- Middle gear of a toy's spring motor. It must double the speed from the drum gear and double it again to the axle.
- Datum: its own axis, a fixed 2 mm steel shaft; x 0 is the case's thrust face. The cover's thrust face is at x 6.8.
- Drum gear: acetal, module 0.5, 36 teeth, profile shift −0.1, at 13.5 mm, x 0 to 3.4; it can shift 0.2 mm toward the cover.
- Axle pinion: acetal, module 0.5, 14 teeth, shift +0.25, at 10.5 mm, x −1.3 to 6.6.
- Torque from the drum gear: 9.4 N mm at most; speed about 150 rpm.
- A little grease, no other upkeep.
- 200,000 a year.

The two distances and ratios fix the teeth: an 18-tooth pinion toward the drum gear and a 28-tooth wheel toward the axle. Their profile shifts, +0.1 and −0.25, cancel those of their partners, so the centre distances stay standard.

Both neighbours are acetal, so this one is PA6: unlike plastics wear less and run more quietly. Loads are small, 9.4 / 4.5 = 2.1 N at the pinion, and an injection moulding carries them easily.

The pinion lies at x 0.4 to 4.0 and the wheel at 4.0 to 6.4, which clears the drum gear by 0.6 mm while both stand in the middle of their play. Short sleeves at both ends carry the thrust and leave 0.2 mm of play a side. The gap to the drum gear has to be more than 0.4 mm: this gear can shift 0.2 mm toward the case and the drum gear 0.2 mm toward the cover. A gap of 0.3 mm would be 0.1 mm too small, and their faces would rub; 0.6 mm leaves 0.2 mm at worst. The bore is 2.2 mm, so the gear turns freely.

The wheel's outer face is sunk by 1.2 mm between hub and rim, which leaves a web 1.2 mm thick. This evens out the walls, and the gate's stub can sit there, away from the thrust face.

The model, in FreeCAD:

```python
"""Idler gear. Its axis is x, but x is 3 mm more here than in the brief: the case's thrust face lies at x 3 (PAWL_X), the cover's at x 9.8."""

import math
import FreeCAD as App
import Part
from FreeCAD import Vector

DRAFT = 0.75
RUNNING_D = 2.2
MODULE, BACKLASH, WEB_DEPTH = 0.5, 0.14, 1.2
IDLER_PINION = (18, 0.1, 3.4, 7)
IDLER_WHEEL = (28, -0.25, 7, 9.4)        # begins 0.6 beyond the drum gear, as the two can shift 0.4 toward each other
COVER_BOSS_X = 9.8
BOSS_R = 2.1
END_PLAY = 0.2
PAWL_X = 3


def rod(tip, root, d, draft=DRAFT):
    """A round post, d across at its tip and drafted toward its root."""
    length = abs(root - tip)
    return Part.makeCone(d / 2, d / 2 + length * math.tan(math.radians(draft)), length,
                         Vector(tip, 0, 0), Vector(root - tip, 0, 0))


def turned(*profile):
    """A body of revolution about an axis along x, through its corners (x, radius)."""
    points = [Vector(x, radius, 0) for x, radius in profile]
    face = Part.Face(Part.makePolygon(points + points[:1]))
    return face.revolve(Vector(0, 0, 0), Vector(1, 0, 0), 360)


def polar(radius, degrees):
    angle = math.radians(degrees)
    return Vector(0, radius * math.cos(angle), radius * math.sin(angle))


def teeth_outline(teeth, shift):
    """An involute spur gear with a tooth on its first axis."""
    pitch, pressure = MODULE * teeth / 2, math.radians(20)
    base, tip, root = pitch * math.cos(pressure), pitch + MODULE * (0.95 + shift), pitch - MODULE * (1.25 - shift)
    half = (MODULE * (math.pi / 2 + 2 * shift * math.tan(pressure)) - BACKLASH / 2) / (2 * pitch) + math.tan(pressure) - pressure

    def spot(radius, side, k):
        roll = math.acos(min(base / radius, 1))
        return polar(radius, 360 * k / teeth + side * math.degrees(half - math.tan(roll) + roll))

    foot, edges = base if base > root + 0.1 else root, []
    for k in range(teeth):
        if foot > root:
            edges.append(Part.makeLine(spot(root, -1, k), spot(foot, -1, k)))
        edges.append(Part.Arc(*(spot(r, -1, k) for r in (foot, (foot + tip) / 2, tip))).toShape())
        edges.append(Part.makeLine(spot(tip, -1, k), spot(tip, 1, k)))
        edges.append(Part.Arc(*(spot(r, 1, k) for r in (tip, (foot + tip) / 2, foot))).toShape())
        if foot > root:
            edges.append(Part.makeLine(spot(foot, 1, k), spot(root, 1, k)))
        edges.append(Part.makeLine(spot(root, 1, k), spot(root, -1, k + 1)))
    return Part.Face(Part.Wire(edges))


def spur(teeth, shift, start, end):
    outline = teeth_outline(teeth, shift).translated(Vector(start, 0, 0))
    return outline.extrude(Vector(end - start, 0, 0))


def sleeve(tip, root, d=2 * BOSS_R - 0.3):
    return rod(tip, root, d)


def shaft_hole(start, end, d=RUNNING_D):
    """A gear's bore with a lead-in at both ends."""
    return turned((start - 0.1, 0), (start - 0.1, d / 2 + 0.4), (start + 0.3, d / 2), (end - 0.3, d / 2), (end + 0.1, d / 2 + 0.4), (end + 0.1, 0))


def web_recess(gear, face, depth, inner=BOSS_R):
    """The ring that is cored out of a wheel's face, between hub and rim."""
    outer = MODULE * (gear[0] / 2 - 1.25 + gear[1]) - 1.1
    return turned((face, inner + 0.1), (face, outer), (face + depth, outer - 0.1), (face + depth, inner + 0.2))


start, end = PAWL_X + END_PLAY, COVER_BOSS_X - END_PLAY
gear = spur(*IDLER_PINION).fuse(spur(*IDLER_WHEEL))
gear = gear.fuse(sleeve(start, IDLER_PINION[2]))
gear = gear.fuse(sleeve(end, IDLER_WHEEL[3])).removeSplitter()
gear = gear.cut(web_recess(IDLER_WHEEL, IDLER_WHEEL[3], -WEB_DEPTH))
gear = gear.cut(shaft_hole(start, end))

result = gear
Part.show(result)
```
